A processor cooler has two towers of 45 identical plates each, threaded on upright heat pipes. A fan between the towers blows through the gaps. Design the plate.

Take the middle of the pipe row as datum, with x away from the fan and y along the row.

- Four pipes, 6 ±0.05 mm across, at x = 0, y = ±12 and ±36. They are sealed soft copper, 0.3 mm thick, yielding at about 70 MPa, with tapered tips. Heat enters the plate only from them, about 1.6 W a plate.
- Plates repeat every 2 mm up the pipes.
- The fan frame is 120 mm wide, centred on y = 0, with its face at x = −22.5. Keep 3 mm clear of it.
- Room: x up to 22, y within ±67.
- Air should cross the full depth, not escape at the ends.
- The edge facing the fan should not add a blade tone.
- A fingertip under a tower's end must not peel one plate away.
- Mass: 5 g at most.
- 1.8 million a year, in dry indoor air, with no plating.

At 1.8 million a year this is work for a progressive die, so every feature is cut or formed from one strip. Aluminium 1050-H14 spreads heat well and forms easily. At 0.4 mm the 122 × 34.5 mm plate weighs about 4.4 g; at 0.5 mm it would pass 5 g.

Each hole has a collar 1 mm high with a 5.92 mm bore, which grips the pipe without solder. Its 0.2 mm wall should yield first: at about 90 MPa it puts 90 × 0.2 / 0.3 = 60 MPa into the pipe. A 0.4 mm radius below leads the pipe in.

Both ends fold down 2.1 mm to meet the next plate's fold and close most of the gap's side. Eight hooks reach 0.7 mm under the plate below, with 0.05 mm of play, so plates lift together. Fully folded, the hooks could not pass the plate below, so the die leaves both ends part open; they are folded shut, as drawn, once the plate is in place on the pipes.

Nineteen notches break up the fan-side edge. Their effect on tone needs a test.

The part in CadQuery (millimetres):

```python
"""Fin, with its ends folded shut. x = 0 is the fan-side edge, so the pipe row, the brief's datum, lies at x = 18; z = 0 is the top of the plate, and the collars point up."""

from math import radians, tan
import cadquery as cq

PIPE_D, PIPE_COUNT = 6, 4  # diameter +-0.05; bent to a gauge that holds the legs within 0.3
LEG_PITCH, LEG_X = 24, 35  # along a tower, and from the middle
TOWER_GAP = 34  # takes a 120 x 120 x 25 fan
FIN_W = 34.5
FIN_L = 122
FIN_T, FIN_PITCH = 0.4, 2
NOTCH_PITCH, NOTCH_ANGLE = 6.25, 80
NOTCH_COUNT, NOTCH_DEPTH = 15, 2.5  # in the middle of the edge
END_NOTCH_COUNT, END_NOTCH_DEPTH = 2, 3  # deeper ones, at each end of the edge
TOOTH_R, PUNCH_R, CORNER_R = 1, 0.25, 1.5
COLLAR_D = PIPE_D - 0.08
COLLAR_H, COLLAR_T = 2.5 * FIN_T, FIN_T / 2
FOLD_R = FIN_T  # inside radius
FLANGE_H = FIN_PITCH + 0.1  # the flange lands on the round of the next fold
LOCK_XS, LOCK_W = (7.5, 24), 6  # open columns, with a hook on each side
CORNER_W = 3  # the outer corner stays unfolded
RELIEF_W, RELIEF_DEPTH = 1, 1.1
HOOK_W, HOOK_REACH, HOOK_R = 0.7, 0.7, 0.2
HOOK_GAP, HOOK_PLAY = 0.15, 0.05  # round a hook, and under the tongue
LEG_YS = [(i - (PIPE_COUNT - 1) / 2) * LEG_PITCH for i in range(PIPE_COUNT)]
HOLES = [(LEG_X - TOWER_GAP / 2, y) for y in LEG_YS]
FLANGES = list(zip([0] + [x + LOCK_W / 2 for x in LOCK_XS], [x - LOCK_W / 2 for x in LOCK_XS] + [FIN_W - CORNER_W]))
FOLD_OUT = FOLD_R + FIN_T


def fin_plate(length):
    """A fin's plate as far as its folds: teeth along x = 0, and a relief beside each flange at both ends."""
    last = (NOTCH_COUNT - 1) // 2
    extra = END_NOTCH_COUNT if length == FIN_L else 0
    points = [(FIN_W, length / 2), (FIN_W, -length / 2), (0, -length / 2)]
    for i in range(-last - extra, last + extra + 1):
        depth = NOTCH_DEPTH if abs(i) <= last else END_NOTCH_DEPTH
        half = depth * tan(radians(NOTCH_ANGLE / 2))
        y = i * NOTCH_PITCH
        points += [(0, y - half), (depth, y), (0, y + half)]
    points.append((0, length / 2))
    plate = (
        cq.Workplane("XY")
        .polyline(points)
        .close()
        .extrude(-FIN_T)
        .edges("|Z and >X")
        .fillet(CORNER_R)
        .edges("|Z")
        .filter(lambda e: NOTCH_DEPTH / 2 < e.Center().x < END_NOTCH_DEPTH + PUNCH_R)
        .fillet(PUNCH_R)
        .edges("|Z and <X")
        .filter(lambda e: abs(e.Center().y) < length / 2 - TOOTH_R)
        .fillet(TOOTH_R)
    )
    reliefs = [x0 - RELIEF_W / 2 for x0, _ in FLANGES[1:]] + [x1 + RELIEF_W / 2 for _, x1 in FLANGES]
    relief = cq.Sketch().rect(RELIEF_W, 2 * RELIEF_DEPTH).vertices().fillet(PUNCH_R)
    plate = plate.cut(
        cq.Workplane("XY")
        .pushPoints([(x, end * length / 2) for x in reliefs for end in (-1, 1)])
        .placeSketch(relief)
        .extrude(-FIN_T)
    )
    for x0, x1 in FLANGES:
        plate = plate.cut(
            cq.Workplane("XY")
            .pushPoints([((x0 + x1) / 2, end * length / 2) for end in (-1, 1)])
            .rect(x1 - x0, 2 * FOLD_OUT)
            .extrude(-FIN_T)
        )
    return plate


def fin_flanges(length):
    """One end's flanges, down from where the fold ends. Each hook passes through a relief of the next fin."""
    catch = FIN_PITCH + FIN_T + HOOK_PLAY
    foot = catch + HOOK_W
    shoulder = foot + HOOK_GAP - FIN_PITCH
    neck, toe = HOOK_GAP + HOOK_W, RELIEF_W + HOOK_REACH
    # Local y runs down from the top of the plate
    end = cq.Plane(origin=(0, length / 2, 0), xDir=(1, 0, 0), normal=(0, 1, 0))
    hook = (
        cq.Workplane(end)
        .polyline([
            (0, shoulder), (neck, shoulder), (neck, catch), (toe, catch),
            (toe, foot), (HOOK_GAP, foot), (HOOK_GAP, FLANGE_H), (0, FLANGE_H),
        ])
        .close()
        .extrude(-FIN_T)
        .edges("|Y")
        .filter(lambda e: e.Center().x > HOOK_W or e.Center().z < -catch)
        .fillet(HOOK_R)
    )
    flanges = cq.Workplane(end)
    for x0, x1 in FLANGES:
        flanges = flanges.moveTo((x0 + x1) / 2, (FOLD_OUT + FLANGE_H) / 2).rect(x1 - x0, FLANGE_H - FOLD_OUT)
    flanges = flanges.extrude(-FIN_T)
    for x in LOCK_XS:
        flanges = flanges.union(hook.translate((x - LOCK_W / 2, 0, 0)))
        flanges = flanges.union(hook.mirror("YZ").translate((x + LOCK_W / 2, 0, 0)))
    return flanges


length = FIN_L
fold = 90

folds = cq.Workplane("XZ", origin=(0, length / 2 - FOLD_OUT, 0))
for x0, x1 in FLANGES:
    folds = folds.moveTo((x0 + x1) / 2, -FIN_T / 2).rect(x1 - x0, FIN_T)
folds = folds.revolve(fold, (0, -FOLD_OUT, 0), (-1, -FOLD_OUT, 0))

# The far end is like the near one
ends = folds.union(fin_flanges(length))
ends = ends.union(ends.mirror("XZ"))

part = (
    fin_plate(length)
    .union(ends)
    .union(cq.Workplane("XY").pushPoints(HOLES).circle(COLLAR_D / 2 + COLLAR_T).extrude(COLLAR_H))
    .cut(cq.Workplane("XY").pushPoints(HOLES).circle(COLLAR_D / 2).extrude(FIN_PITCH, both=True))
)

# The collar's drawn root is the mouth that leads the pipe in
result = (
    part.edges()
    .filter(lambda e: e.IsClosed() and abs(e.Center().z) < FIN_T / 2)
    .fillet(COLLAR_T)
    .edges()
    .filter(lambda e: e.IsClosed() and e.Center().z < -FIN_T / 2)
    .fillet(FIN_T)
)
```
